A 1,500 rpm motor drives a sweeper's roller broom by a narrow V-belt of section XPZ, and the roller, on a pulley of 140 mm pitch diameter, must turn at 600 rpm. The pulley sought here sits on the motor's 19 mm shaft, against a shoulder, with a 6 x 6 x 20 mm key. The belt runs 8 mm from that shoulder. The seat is 23.5 mm long, and an M6 screw with a 26 mm washer closes its end. Torque is 5.1 N m, with peaks of 10 N m, in abrasive dust. One per machine, 300 a year.

The speeds fix the pitch diameter: 140 × 600 / 1,500 = 56 mm. The groove follows the standard for that size, 34 degrees, in a 60 mm rim. It is 11 mm deep and centred 8 mm from the shoulder.

The pulley is 24 mm long, half a millimetre more than the seat, so the end washer clamps the pulley and not the shaft. Past the 16 mm rim the body drops to a 40 mm hub, which still gives the 26 mm washer a full face.

At 10 N m the key presses with 10,000 / 9.5 = 1,050 N on about 14 × 2.5 mm, the part of its side that stands out of the shaft, or 30 MPa. Between keyway and groove about 6.7 mm of metal remains.

C45 steel resists the dust that the belt grinds into so small a groove. The pulley is turned, its keyway is broached, and it is zinc plated.

The part in build123d (millimetres):

```python
"""Motor pulley."""

import math
from build123d import *

KEY = (6, 20)
PULLEY_D = (56, 140)
PULLEY_W = 24
GROOVE_Z = 8
MOTOR_SHAFT = 19
GROOVE_DEPTH = 11
CUT = Mode.SUBTRACT


def level(z):
    """Sketch plane (x, y), facing +z."""
    return Plane.XY.offset(z)


def rect(u0, u1, v0, v1, r=0):
    return [(u0, v0, r), (u1, v0, r), (u1, v1, r), (u0, v1, r)]


def outline(corners):
    """The face inside corners (u, v) or (u, v, radius)."""
    spots, marks = [Vector(*c[:2]) for c in corners], []
    for k, (corner, at) in enumerate(zip(corners, spots)):
        a, b = (spots[k - 1] - at).normalized(), (spots[(k + 1) % len(spots)] - at).normalized()
        if len(corner) < 3 or not corner[2]:
            marks.append([at])
            continue
        half = math.radians(a.get_angle(b)) / 2
        reach = corner[2] / math.tan(half)
        marks.append([at + a * reach, at + (a + b).normalized() * corner[2] * (1 / math.sin(half) - 1), at + b * reach])
    edges = []
    for before, mark in zip(marks[-1:] + marks, marks):
        if (before[-1] - mark[0]).length > 1e-6:
            edges.append(Edge.make_line(before[-1], mark[0]))
        if len(mark) == 3:
            edges.append(Edge.make_three_point_arc(*mark))
    return Face(Wire(edges))


def pad(plane, corners, depth, mode=Mode.ADD):
    """Extrudes an outline."""
    extrude(plane * outline(corners), amount=depth, dir=plane.z_dir, mode=mode)


def turned(profile, plane=Plane.XY, mode=Mode.ADD):
    """Revolves corners (diameter, z) or (diameter, z, radius) about the plane's normal."""
    section = Plane.XZ * outline([(c[0] / 2, *c[1:]) for c in profile])
    revolve(plane * section, Axis(plane.origin, plane.z_dir), mode=mode)


def stepped(outside, bore=(), z=0, edge=0.5):
    """A turned body from z upward: (diameter, length) of each step outside and in the bore, with its outer corners chamfered."""
    def run(steps):
        at, spots = z, []
        for d, length in steps:
            spots += [Vector(d / 2, at), Vector(d / 2, at + length)]
            at += length
        return spots

    spots = run(outside) + run(bore or [(0, sum(length for _, length in outside))])[::-1]
    corners = []
    for before, at, after in zip(spots[-1:] + spots, spots, spots[1:] + spots[:1]):
        a, b = before - at, after - at
        size = min(edge, a.length / 2, b.length / 2) if at.X and b.cross(a).Z > 0 else 0
        corners += [at + a.normalized() * size, at + b.normalized() * size] if size else [at]
    turned([(2 * p.X, p.Y) for p in corners])


def keyway(d, width, z0, z1):
    """The slot in a hub, toward +x, DIN 6885."""
    pad(level(z0), rect(0, d / 2 + width / 2 - 0.2, -width / 2, width / 2), z1 - z0, CUT)


def vee(d, depth):
    """Section of an SPZ groove or belt, DIN 2211, at pitch diameter d."""
    top, angle = 4.85, 34 if d <= 80 else 38
    foot = top - depth * math.tan(math.radians(angle / 2))
    return [(d + 4, -top), (d + 4, top), (d + 4 - 2 * depth, foot), (d + 4 - 2 * depth, -foot)]


d = PULLEY_D[0]
bore = MOTOR_SHAFT

with BuildPart() as piece:
    stepped([(d + 4, 2 * GROOVE_Z), (40, PULLEY_W - 2 * GROOVE_Z)], [(bore, PULLEY_W)])
    turned(vee(d, GROOVE_DEPTH), level(GROOVE_Z), CUT)
    keyway(bore, KEY[0], 0, PULLEY_W)

result = piece.part
```
